A pallet truck's lift is guided by two upper links, and each link's front eye turns on a 25 mm pin held between two upright plates 28 mm apart; design that plate, 800 a year. Measured from the pin's axis, the steel deck it stands on is 145 mm below, a reducer ends 45 mm ahead, an opening's edge is 58 mm above, and moving lugs come down to 86 mm below from 154 mm behind. A second pin of 25 mm must pass through sideways 111 mm behind and 113 mm below, with room to drive its keeper's screw 90 mm behind and 98 mm below. The link pushes forward with 4 kN, within 18.4° of level, shared by two plates, and the pin's own keeper needs an M6 screw 26 mm from the axis. Two cross beams, 12 mm thick and 50 mm high, are welded to the deck and to the inner plate of each pair, centred 61 mm and 157 mm behind; they carry the lift cylinder's downward push, 24.5 kN at most.

Each plate takes 2 kN at 145 mm above the deck, so 0.29 kN m at its foot. I cut it from 12 mm S355. The foot is 191 mm long, with 163 of that behind the pin, because the push is forward and lifts the rear end. Its section modulus is 12 × 191²/6 = 73,000 mm³, which gives 4 MPa. The 12 mm is there for the pin's seat, for sideways stiffness and for the inner plates' strength at their opening.

The rear edge slopes down to 50 mm above the deck and so stays under the moving lugs. A slotted opening, 30 mm wide at the second pin, lets that pin and its screwdriver through. It is the weak spot of the inner plates, since the rear beam brings each of them up to 6.4 kN, 65 mm behind the worst section, so 0.42 kN m. If the 29 mm of plate above the opening bore that alone, its section modulus of 12 × 29²/6 = 1,680 mm³ would give about 250 MPa, under the steel's 355; the plate below the opening and the deck take a share too.

One tenon, 30 long and 8 deep, sets the plate in a slot of the deck for welding. The bore is cut as a pilot and finished to 25 mm after welding, in line with its partner. The M6 thread sits ahead of and below the pin.

CAD program (CadQuery, mm):

```python
"""Link post. x runs to the rear and z up, from the truck's origin: the pin's axis is at x = 179, z = 462, and the deck at z = 317."""

from math import acos, cos, degrees, radians, sin
import cadquery as cq

LUG_T = 12  # all lugs, cheeks and posts
EYE_R = 26
TENON = 30
TENON_DEEP = 8
DECK_Z = 317
TAIL_END = 342
LINK_BACK = 14
LINK_RISE = 298
PIVOT_A = (165, 164)  # cranks on the chassis
PIN_D = 25
KEEPER_OFF = 26
LEAD_IN = 0.5
CYLINDER_FOOT = (290, 349)
BEAM_HIGH = 50
POST_TENONS = (175,)


def swung(origin, angle, along):
    """The point that lies along a line from origin at this angle."""
    a = radians(angle)
    return origin[0] + along * cos(a), origin[1] + along * sin(a)


LINK_A = (PIVOT_A[0] + LINK_BACK, PIVOT_A[1] + LINK_RISE)
KEEPER_ANGLES = {LINK_A: -135, CYLINDER_FOOT: 145}  # from each pin to its keeper's screw


def keeper_screw(pivot):
    return swung(pivot, KEEPER_ANGLES[pivot], KEEPER_OFF)


front, beam_top = LINK_A[0] - EYE_R - 2, DECK_Z + BEAM_HIGH
# a third number rounds that corner
corners = [
    (front, DECK_Z, 0),
    (TAIL_END, DECK_Z, 0),
    (TAIL_END, beam_top, 0),
    (250, beam_top + 44, 20),
    (LINK_A[0] + 17, LINK_A[1] + EYE_R + 2, 20),
    (front, LINK_A[1] + EYE_R + 2, EYE_R),
]
post = cq.Workplane("XZ").polyline([c[:2] for c in corners]).close().extrude(LUG_T / 2, both=True)
for x, z, r in corners:
    if r:
        post = post.edges("|Y").edges(cq.selectors.NearestToPointSelector((x, 0, z))).fillet(r)

# way for the cylinder's pin and its keeper's driver
screw, way = keeper_screw(CYLINDER_FOOT), KEEPER_ANGLES[CYLINDER_FOOT]
spread = degrees(acos((15 - 8) / KEEPER_OFF))
driver_way = (
    cq.Workplane("XZ")
    .moveTo(*swung(screw, way - spread, 8))
    .threePointArc(swung(screw, way, 8), swung(screw, way + spread, 8))
    .lineTo(*swung(CYLINDER_FOOT, way + spread, 15))
    .threePointArc(swung(CYLINDER_FOOT, way + 180, 15), swung(CYLINDER_FOOT, way - spread, 15))
    .close()
    .extrude(LUG_T, both=True)
)

# tenons on the edge that is welded
tenons = (
    cq.Workplane("XZ")
    .pushPoints([(x, DECK_Z) for x in POST_TENONS])
    .rect(TENON, 2 * TENON_DEEP)
    .extrude(LUG_T / 2, both=True)
)

# the pin hole and the thread of the pin's keeper
pin_hole = cq.Workplane("XZ").moveTo(*LINK_A).circle(PIN_D / 2).extrude(LUG_T, both=True)
keeper_hole = cq.Workplane("XZ").moveTo(*keeper_screw(LINK_A)).circle(6 / 2).extrude(LUG_T, both=True)

result = (
    post.cut(driver_way)
    .union(tenons)
    .cut(pin_hole)
    .cut(keeper_hole)
    .edges("%CIRCLE")
    .filter(lambda e: abs(e.radius() - PIN_D / 2) < 0.01)
    .chamfer(LEAD_IN)
)
```
